A welded metal bellows seals the moving stem of our vacuum gate valve. We need the end piece that joins its lower end to the fixed base.

The base has a round seat, 36 mm across and 1.5 mm deep, with a ledge 0.5 mm wide to rest on. The joint there must finish flush with the base's top. The bellows is 33 mm outside and 19 mm inside, built from thin stamped 316L rings, and starts 2.3 mm above that top. A 15.9 mm stem slides through the middle and must not touch.

Under the piece sits the stem's guide bush, with a rim of 20.5 mm. Bellows and bush are renewed by opening one joint from above, without harming the base.

Vacuum of 1e-10 mbar is inside the bellows and air outside. It bakes at 250 °C and runs 50,000 cycles. Make 600 a year.

One side of this ring meets a thick base and the other a bellows of thin sheet, so each side gets an edge to suit its weld. It is turned from 316L bar, the same steel as the bellows.

- **Lip:** 33 mm across and 0.3 mm thick. It melts evenly with the thin bellows ring; a thick edge would draw the heat away.
- **Neck:** 30 mm across and 2 mm high. It leaves the lip standing free by 1.5 mm all round and keeps its weld away from the foot.
- **Foot:** 35.9 mm across and 1.5 mm thick, so it drops into the seat and is butt-welded flush. The seam lies 1.5 mm outside the bellows, where a cutter reaches it from above. With that one seam cut, the ring lifts out and frees the bush, whose rim could not pass the bore.
- **Bore:** 19 mm, in line with the bellows and about 1.5 mm clear of the stem.

The model, in CadQuery:

```python
"""Bellows ring. A lip for the bellows, and a foot that is butt-welded flush into the base; that one seam is cut to renew bellows or bush."""

import cadquery as cq

RUNNING = 0.05
BELLOWS_D = 33
BELLOWS_BORE = 19
LIP_T = 0.3
LIP_ROOT = 30
END_RING_D = 36
END_RING_T = 1.5
END_RING_NECK = 2

foot = cq.Workplane("XY").circle(END_RING_D / 2 - RUNNING).extrude(-END_RING_T)
neck = cq.Workplane("XY").circle(LIP_ROOT / 2).extrude(END_RING_NECK)
lip = (
    cq.Workplane("XY", origin=(0, 0, END_RING_NECK))
    .circle(BELLOWS_D / 2)
    .extrude(LIP_T)
)

end = foot.union(neck).union(lip).faces(">Z").workplane().hole(BELLOWS_BORE)

result = end
```
